- Left side wall of a delivery robot's frame: it joins deck, two bulkheads, cargo tub and two outer panels.
- Datum: robot's centre plane (x), middle axle (y, rearward), ground (z).
- Deck: top at z = 206, outer edge at x = 230. Fixings along it at x = 216 to 220 from y = -230 to 420, and two M6 at x = 202.5, y = -241 and -204.
- Bulkhead flanges: outer faces at x = 231, rivets at y = -167 and 428, z = 245, 350 and 455.
- Outer panels: collars end at x = 234, the nose's at y = -112 (z = 278, 370), the side panel's at y = -30 and 320 (z = 275, 440).
- Tub: its flange rests at z = 494, from y = -45 to 432, and must not slide lengthwise.
- A lid spring pulls with 88 N at y = -145, z = 292, 23 mm inboard.
- Cables: 30 mm ways at y = -112, z = 440 and y = 374, z = 255; a 6 mm hole for a lamp's lead at y = 404, z = 259; clips on M4 clinch nuts at y = 40, 190 and 340, z = 243.
- Load: 125 N down from the tub; 2.5 kN on a wheel spring's M8 bolts at x = 216, y = -103 and -55.
- 300 a year.

Nearly everything here lies in one plane, with a row of fixings on the deck, so it is one sheet with one bend. I use 3.04 mm aluminium 5052, laser-cut, bent with an inner radius of 4 mm and anodised. It needs no tool at 300 a year.

The foot is 31 mm wide and lies on the deck, so the wheel spring's bolts clamp both sheets. Two M6 screws sit further inboard than the foot reaches, so a tab runs in to x = 180 there. Ahead of the front bulkhead the wall carries on as a low gusset, up to z = 232, which stiffens the foot beside the front wheel.

The top edge carries the tub's flange. Two lugs rise 6 mm above it, with 0.6 mm of play at each end, and keep the tub from sliding. Two windows, 140 and 135 mm long and 193 high, take out 0.4 kg. Panel holes are 8 mm for M5 screws, to take up the formed panel's tolerance.

The part in build123d (millimetres):

```python
"""Left frame."""

from build123d import *

SIDES = (-1, 1)  # right, left
CLEAR = {3: 3.4, 4: 4.5, 5: 5.5, 6: 6.6, 8: 9}  # ISO 273 clearance holes
AXLE_PITCH = 270
AXLE_Y = (-AXLE_PITCH, 0, AXLE_PITCH)
TAIL_LAMP_AT = (405, 255)
TUB_RIM = 494
RIM_Y = (-45, 432)
TUB_PLAY = 0.6
TUB_LUG = 6
CLOSE_M8 = 8.3
ROOT_Y = -65
SEAT_BOLT_Y = (-38, 10)
PIVOT_Y = (AXLE_Y[1] + AXLE_Y[2]) / 2
STOP_X, STOP_Y = 220, (-230, PIVOT_Y - 110, PIVOT_Y + 102)  # bumpers over the front, middle and rear carriers
HANGER_X = 202.5
HANGER_SCREW_Y = (-241, -204)
SHEET = 3.04
BEND_R = 4
FLANGE_Z = 200
DECK_Z = FLANGE_Z + SHEET
DECK_TOP = DECK_Z + SHEET
FRAME_X, LIP, SILL_Y, GUSSET_Z, SILL_TAB = 234, 31, (-251, 430), 232, (180, -191)
FRAME_IN = FRAME_X - SHEET
BULK_Y = (-187, 448)
SILL_X = 216
SILL_RIVET_Y = (-10, PIVOT_Y, 280)
POST_RIVET_Z = (245, 350, 455)
GRIP_Y = 372
GRIP_PITCH = 96
RIVET_HOLE, CLINCH_HOLE = 4.9, {3: 4.2, 4: 5.4, 5: 6.4}
SIDE_FIX = [(y, z) for y in (-30, 320) for z in (275, 440)]
NOSE_FIX = [(-112, z) for z in (278, 370)]
POST_WAY = 8
WAY_D = 30
CLIP_Y = (40, 190, 340)
CLIP_Z = 232
CLIP_REACH = 11
SIDE_LIGHT = (-112, 440)
TAIL_LIGHT = (415, 259)
TAIL_LEAD_Y = 404
TAIL_SONAR_Y = 374
ANCHOR_AT = (-145, 292)


def front(y):
    """A plane across the robot at y, with x and z as its axes; its normal points forward."""
    return Plane.XZ.offset(-y)


def outline(*corners):
    """A polygon whose corners (x, y) or (x, y, radius) are rounded where they name a radius."""
    with BuildSketch() as shape:
        turning = sum(a[0] * b[1] - a[1] * b[0] for a, b in zip(corners, corners[1:] + corners[:1]))
        Polygon(*[c[:2] for c in (corners if turning > 0 else corners[::-1])], align=None)
        for x, y, radius in (c for c in corners if len(c) == 3):
            fillet(shape.vertices().sort_by_distance((x, y, 0))[0], radius)
    return shape.sketch


def panel(x0, x1, y0, y1, radius=0):
    """A rectangle between those limits."""
    return outline(*[(x, y, radius) if radius else (x, y) for x, y in ((x0, y0), (x1, y0), (x1, y1), (x0, y1))])


def strip(points, thickness=SHEET, radius=BEND_R):
    """The section of a bent sheet that lies to the left of the line through the points."""
    points = [Vector(p) for p in points]
    ways = [(b - a).normalized() for a, b in zip(points, points[1:])]
    near, far = [], []
    for point, before, after in zip(points, ways[:1] + ways, ways + ways[-1:]):
        mitre = Vector(0, 0, 1).cross(before + after) / (1 + before.dot(after))
        turn, other = before.cross(after).Z, point + mitre * thickness
        radii = [()] * 2 if abs(turn) < 1e-9 else [(radius + thickness,), (radius,)][:: 1 if turn > 0 else -1]
        near.append((point.X, point.Y, *radii[0]))
        far.append((other.X, other.Y, *radii[1]))
    return outline(*near, *reversed(far))


def prism(shape, plane, depth):
    """A sketch laid on a plane and extruded along its normal."""
    return Solid.extrude((plane * shape).face(), plane.z_dir * depth)


def bores(plane, spots, diameter, depth):
    """Plain holes that start on the plane and run along its normal, as a list of cutters."""
    return [Solid.make_cylinder(diameter / 2, depth, Plane(plane.from_local_coords(spot), plane.x_dir, plane.z_dir)) for spot in spots]


FOLD = SHEET + BEND_R
STOPS, HANGER_SCREWS, GRIP_SCREWS = ([(side * x, y) for side in SIDES for y in ys] for x, ys in ((STOP_X, STOP_Y), (HANGER_X, HANGER_SCREW_Y), (STOP_X, [GRIP_Y + end * GRIP_PITCH / 2 for end in SIDES])))
SEAT_BOLTS = [(side * SILL_X, ROOT_Y + y) for side in SIDES for y in SEAT_BOLT_Y]
SILL_RIVETS = [(side * SILL_X, y) for side in SIDES for y in SILL_RIVET_Y]
SILL_HOLES, PAN_SILL_HOLES = ([(STOPS + HANGER_SCREWS + GRIP_SCREWS, CLEAR[6]), (SEAT_BOLTS, seat), (SILL_RIVETS, RIVET_HOLE)] for seat in (CLEAR[8], CLOSE_M8))  # the second set isn't cut here: it is for the sheet under the deck, whose close M8 holes set the front wheels' toe
POST_Y = (BULK_Y[0] + 20, BULK_Y[1] - 20)
CLIP_SCREWS = [(y, CLIP_Z + CLIP_REACH) for y in CLIP_Y]
FRAME_WAYS = [SIDE_LIGHT, (TAIL_SONAR_Y, TAIL_LAMP_AT[1])]


def pierce(plane, holes, depth):
    """The cutters for several sets of holes: (spots, diameter)."""
    return [hole for spots, diameter in holes for hole in bores(plane, spots, diameter, depth)]


side = 1

x, (ahead, behind), lug = FRAME_IN, (RIM_Y[0] - TUB_PLAY, RIM_Y[1] + TUB_PLAY), TUB_RIM + TUB_LUG
top = [(BULK_Y[1] - 7, lug, 2), (behind + 2, lug), (behind, lug - 2), (behind, TUB_RIM), (ahead, TUB_RIM), (ahead, lug - 2), (ahead - 2, lug), (ahead - 16, lug, 2), (ahead - 22, TUB_RIM)]  # the tub's flange drops between two lugs
holes = [([(y, z) for y in POST_Y for z in POST_RIVET_Z], RIVET_HOLE), (SIDE_FIX + NOSE_FIX, POST_WAY), (FRAME_WAYS, WAY_D), ([(TAIL_LEAD_Y, TAIL_LIGHT[1])], 6),
         (CLIP_SCREWS, CLINCH_HOLE[4]), ([ANCHOR_AT], CLINCH_HOLE[5])]
gusset = [(BULK_Y[0] + 3, GUSSET_Z, 10), (SILL_Y[0], GUSSET_Z, 5), (SILL_Y[0], DECK_TOP + FOLD)]  # it stiffens the sill over the front stops
with BuildPart() as frame:
    with BuildSketch(Plane.YZ.offset(x)):
        add(outline(*gusset, (BULK_Y[1] - 7, DECK_TOP + FOLD), *top, (BULK_Y[0] + 3, TUB_RIM, 6)))
        for y0, y1 in ((-5, 135), (160, 295)):
            add(panel(y0, y1, 262, 455, 25), mode=Mode.SUBTRACT)
        for spots, diameter in holes:
            with Locations(*spots):
                Circle(diameter / 2, mode=Mode.SUBTRACT)
    extrude(amount=SHEET)
    add(prism(strip([(FRAME_X - LIP, DECK_TOP), (FRAME_X, DECK_TOP), (FRAME_X, DECK_TOP + 20)]), front(SILL_Y[1]), SILL_Y[1] - SILL_Y[0]))
    add(prism(outline((SILL_TAB[0], SILL_Y[0], 6), (*SILL_TAB, 6), (FRAME_X - LIP, SILL_TAB[1] + LIP), (FRAME_X - LIP, SILL_Y[0])), Plane.XY.offset(DECK_TOP), SHEET))
    add(pierce(Plane.XY.offset(DECK_TOP), SILL_HOLES, SHEET), mode=Mode.SUBTRACT)
with BuildPart() as handed:
    add(frame.part) if side > 0 else mirror(frame.part, Plane.YZ)

result = handed.part
```
